The palm of an automaton's hand is a folded card trough, open at the rear. A second skin must close it and still let the owner reach the works. 200 a year, indoors, no load but handling.

Heights are from the palm's lower edge, widths from the frame's centre line.

- The palm is 112 mm high. Its side walls' inner faces are 36.3 mm out at the bottom on both sides. At the top they are 42.6 mm out on the thumb side and 47.5 mm on the crank side. The hand's front corners are bevelled by 2.3 mm at 45°, and the rear should match.
- The frame's flat rear edges: two plates from 22.5 to 25.5 mm out, full height, and two more from 25.5 to 28.5 mm out, up to 94 mm.
- Hooks and barbs for a removable cover stand on the inner plates between 18 and 79 mm. They must stay free, and the cover needs a flat rim 5 mm wide all round.
- The deck leaves 0.9 mm beside each palm wall, for 8.5 mm ahead of the rear facet.

The 0.9 mm left beside the deck settles the thickness: card of 0.8 mm, cut and scored by laser, then folded.

The flat back tapers with the palm. At each side it folds through a 45° facet into an 8 mm lap, which tucks inside the palm's wall and is glued there. The lap fits the 8.5 mm that the deck allows. The whole skin is set in by the card's thickness on each side, so the laps lie flat against the walls.

The opening is 51.3 mm wide and runs from 10 to 80 mm up, so all the hooks and barbs stand free. Its sides fall 0.15 mm outside the inner plates, and the rim there rests on the outer plates, which keep it from bending inward when the cover is pressed on. Above and below the opening, the card is glued to the inner plates' rear edges.

The part in build123d (millimetres):

```python
"""Back skin. Heights count from the underside of the automaton's base, 66 mm below the palm's lower edge.

As y runs down, that edge lies at y = -66 and the top at y = -178. z = 0 is the inner face of the flat back.
"""

import math
from dataclasses import dataclass, field
from build123d import *

PLY = 3  # the frame's plates: sheets are picked within 0.1, and this is set to the batch: the opening's width follows it
CARD = 0.8
FOLD_R = CARD
SCORE = (0.35, 0.2)  # width and depth, along the middle of each fold
SEAM = 0.05  # each side of a seam in a skin, which a bead of glue closes from inside
RELIEF = 0.2  # where two folds meet
FIT = 0.15  # between each side of the opening and the inner plate
INNER = 22.5  # from the middle to a side plate
RIB_Z = (146, 175)
PALM_Z = (66, 178)
PALM_HALF = {-1: (34, 40.3), 1: (34, 45.2)}  # of the flat front, below and above; thumb side, crank side
PALM_CHAMFER = 2.3
LAP = 8
OPENING_Z = (76, RIB_Z[0])  # in the back, to reach the gears, the lever and the knot
OPENING_HALF = INNER + PLY + FIT


def polar(radius, angle):
    return Vector(radius, 0).rotate(Axis.Z, angle)


def tan(angle):
    return math.tan(math.radians(angle))


def normal_of(corners):
    return sum((a.cross(b) for a, b in zip(corners, corners[1:] + corners[:1])), Vector()).normalized()


def palm_edge(side, z):
    """Where the flat front of the palm ends."""
    low, high = PALM_HALF[side]
    return side * (low + (high - low) * (z - PALM_Z[0]) / (PALM_Z[1] - PALM_Z[0]))


def palm_side(side, z):
    """The inner face of the palm's side wall."""
    return palm_edge(side, z) + side * PALM_CHAMFER


class Via(tuple):
    """A point that an arc passes through between two corners."""


@dataclass
class Facet:
    """One flat of a skin, given on its inner face. It is folded off the facet numbered `parent`; a slit fold keeps only its `bridges`."""

    points: list
    parent: int | None = None
    windows: list = field(default_factory=list)
    bridges: list = field(default_factory=list)


@dataclass
class Fold:
    """The round between two facets: it leaves the parent from start to end, heading `across`."""

    parent: int
    child: int
    start: Vector
    end: Vector
    across: Vector
    angle: float
    bridges: list

    def spans(self):
        """The lengths of the fold that aren't cut away. Bridges are given by their heights."""
        way = self.end - self.start
        ends = [sorted((y - self.start.Y) / way.Y for y in bridge) for bridge in self.bridges] or [(0, 1)]
        return [(self.start + way * a, self.start + way * b) for a, b in ends]


def creased(facets):
    """Sets the facets back from their folds and seams. Gives the facets, their outward normals and the folds."""
    rims = [[p if isinstance(p, Via) else Vector(p) for p in facet.points] for facet in facets]

    def corners(n):
        return [p for p in rims[n] if not isinstance(p, Via)]

    def edges(n):
        return list(zip(corners(n), corners(n)[1:] + corners(n)[:1]))

    for n, facet in enumerate(facets):
        if facet.parent is not None and any(edge in edges(facet.parent) for edge in edges(n)):
            rims[n] = rims[n][:1] + rims[n][:0:-1]
    normals = [normal_of(corners(n)) for n in range(len(facets))]

    setbacks, hinges = {}, []
    for n, facet in enumerate(facets):
        for i, (a, b) in enumerate(edges(n)):
            for m in (m for m in range(n) if (b, a) in edges(m)):
                j, angle = edges(m).index((b, a)), normals[n].get_angle(normals[m])
                setbacks[n, i] = setbacks[m, j] = FOLD_R * tan(angle / 2) if m == facet.parent else SEAM
                if m == facet.parent:
                    hinges.append(((m, j), (n, i), angle))
    bent = {edge for hinge in hinges for edge in hinge[:2]}

    starts, ends = {}, {}
    for n, normal in enumerate(normals):
        ways = [(b - a).normalized() for a, b in edges(n)]
        for i, corner in enumerate(corners(n)):
            before, after = (n, (i - 1) % len(ways)), (n, i)
            u, v = normal.cross(ways[i - 1]), normal.cross(ways[i])
            s, t, c = setbacks.get(before, 0), setbacks.get(after, 0), u.dot(v)
            corner += (u * (s - c * t) + v * (t - c * s)) / (1 - c * c)
            relief = RELIEF * (before in bent and after in bent)
            ends[before], starts[after] = corner - ways[i - 1] * relief, corner + ways[i] * relief

    folds = []
    for parent, child, angle in hinges:
        along = (ends[parent] - starts[parent]).normalized()
        for mine, yours, way in ((starts, ends, along), (ends, starts, -along)):
            step = (yours[child] - mine[parent]).dot(way)
            mine[parent] += way * max(step, 0)
            yours[child] += way * max(-step, 0)
        folds.append(Fold(parent[0], child[0], starts[parent], ends[parent], along.cross(normals[parent[0]]), angle, facets[child[0]].bridges))

    flats = []
    for n, facet in enumerate(facets):
        points = []
        for point in rims[n]:
            if isinstance(point, Via):
                points.append(point)
                continue
            i = corners(n).index(point)
            before, after = (n, (i - 1) % len(corners(n))), (n, i)
            points += [place[edge] for place, edge in ((ends, before), (starts, after)) if edge in bent] or [starts[after]]
        flats.append(Facet(points, facet.parent, facet.windows))
    return flats, normals, folds


def rim_face(points):
    """The flat face inside corners and arcs."""
    closed, edges = points + points[:1], []
    for k, point in enumerate(points):
        if isinstance(point, Via):
            edges.append(Edge.make_three_point_arc(closed[k - 1], point, closed[k + 1]))
        elif not isinstance(closed[k + 1], Via):
            edges.append(Edge.make_line(point, closed[k + 1]))
    return Face(Wire(edges))


def folded(facets):
    flats, normals, folds = creased(facets)
    with BuildPart() as skin:
        for flat, normal in zip(flats, normals):
            extrude(rim_face(flat.points), amount=CARD, dir=normal)
            for window in flat.windows:
                extrude(rim_face([Vector(p) for p in window]), amount=CARD, dir=normal, mode=Mode.SUBTRACT)
        for fold in folds:
            inner, outer = ([polar(r, 0), Via(polar(r, fold.angle / 2)), polar(r, fold.angle)] for r in (FOLD_R, FOLD_R + CARD))
            for start, end in fold.spans():
                out, line = normals[fold.parent], end - start
                end_view = Plane(start - out * FOLD_R, x_dir=out, z_dir=line)
                extrude(end_view * rim_face(outer + inner[::-1]), amount=line.length, dir=line)
                with BuildSketch(end_view.offset(-RELIEF)):
                    with PolarLocations(FOLD_R + CARD, 1, fold.angle / 2):
                        Rectangle(2 * SCORE[1], SCORE[0])
                extrude(amount=line.length + 2 * RELIEF, mode=Mode.SUBTRACT)
    return skin.part


def window(x, y, width, height):
    return [(x + i * width / 2, y + j * height / 2, 0) for i, j in ((-1, -1), (1, -1), (1, 1), (-1, 1))]


def lap_offset(side):
    """The card's thickness, measured level across a leaning side wall."""
    return CARD * math.hypot(1, (PALM_HALF[side][1] - PALM_HALF[side][0]) / (PALM_Z[1] - PALM_Z[0]))


def back_facets():
    """x across the hand, y down, z out of the back."""

    def row(side, place, depth):
        return [Vector(place(side, z) - side * lap_offset(side), -z, -depth) for z in PALM_Z]

    opening = window(0, -sum(OPENING_Z) / 2, 2 * OPENING_HALF, OPENING_Z[1] - OPENING_Z[0])
    facets = [Facet(row(-1, palm_edge, 0) + row(1, palm_edge, 0)[::-1], None, [opening])]
    for side in (-1, 1):
        corner = row(side, palm_side, PALM_CHAMFER)
        facets.append(Facet(row(side, palm_edge, 0) + corner[::-1], 0))
        facets.append(Facet(corner + row(side, palm_side, PALM_CHAMFER + LAP)[::-1], len(facets) - 1))
    return facets


result = folded(back_facets())
```
